A meter's sheet cover must be held and earthed by two screws that nobody can reach while the meter is in. Each screw needs a piece that joins it to the cover.

Datum (mm): x from the meter's centre, z forward from the socket's face.

- The M5 screw stands at x = 70, 12.7 above the meter's centre. It has a 10.5 washer head and clamps onto the end of a steel sleeve at z = 0.
- The screw is driven through the cover's round opening, of radius 76.2.
- The cover's back is at z = 31.5. Round the opening it is curved out to a radius of about 81, and flat beyond.
- A gutter wall stands at x = 94.
- A neutral strap passes beside the screw, its edge 7.45 from the screw's axis.
- The joint must be metal to metal, without plastic in the clamp.
- Per year: 18,000.

The screw lies inside the opening's radius and the weld has to lie outside it, so the piece is a Z: a foot under the screw, an upright web, and a flange behind the cover. The screw's axis is 71.1 mm from the meter's centre, so its head reaches 0.2 mm past the opening's edge: the screw is put in a little nearer the centre, and moved out behind the cover to its hole.

I stamp it from 1.5 mm galvanised steel, which welds to the cover and clamps straight on the steel sleeve. It is 10.5 mm wide, the same as the screw's head, and so stays 2.2 mm from the neutral strap. The foot has a 5.5 mm hole. The web stands at x = 79, which leaves 3.75 mm beside the head for the bend and the driver. The flange runs out to x = 93, 1 mm short of the gutter, and so offers about 11 mm of flat for the spot weld. The end corners are rounded to 1.5 mm.

It is coated on the cover and left bare round the hole, where it earths.

The model, in CadQuery:

```python
"""Meter cover leg. Two are welded behind a meter cover, and hold and earth it under the socket's upper screws, where the sealed meter hides them. X from the meter's centre, Y from the screw, Z from the base."""

import cadquery as cq

SHEET = 1.5  # 16 gauge; inside bend radii are one thickness
CLEAR = {4: 4.5, 5: 5.5, 6: 6.6, 8: 9, 10: 10.5}
LEG_W, LEG_AT, LEG_END = 10.5, 79, 93  # the meter covers' legs, from the meter's centre
SEAT_Y = 33
BASE_SCREW_X = 70

top = SEAT_Y - 2 * SHEET
leg = (
    cq.Workplane("XZ")
    .moveTo(BASE_SCREW_X - LEG_W / 2, 0)
    .lineTo(LEG_AT - SHEET, 0)
    .tangentArcPoint((2 * SHEET, 2 * SHEET))
    .lineTo(LEG_AT + SHEET, top - SHEET)
    .tangentArcPoint((SHEET, SHEET))
    .lineTo(LEG_END, top)
    .lineTo(LEG_END, top + SHEET)
    .lineTo(LEG_AT + 2 * SHEET, top + SHEET)
    .tangentArcPoint((-2 * SHEET, -2 * SHEET))
    .lineTo(LEG_AT, 2 * SHEET)
    .tangentArcPoint((-SHEET, -SHEET))
    .lineTo(BASE_SCREW_X - LEG_W / 2, SHEET)
    .close()
    .extrude(LEG_W / 2, both=True)
)
leg = leg.edges("|Z and (<X or >X)").fillet(SHEET)
leg = leg.cut(cq.Workplane("XY").moveTo(BASE_SCREW_X, 0).circle(CLEAR[5] / 2).extrude(SHEET))

result = leg
```
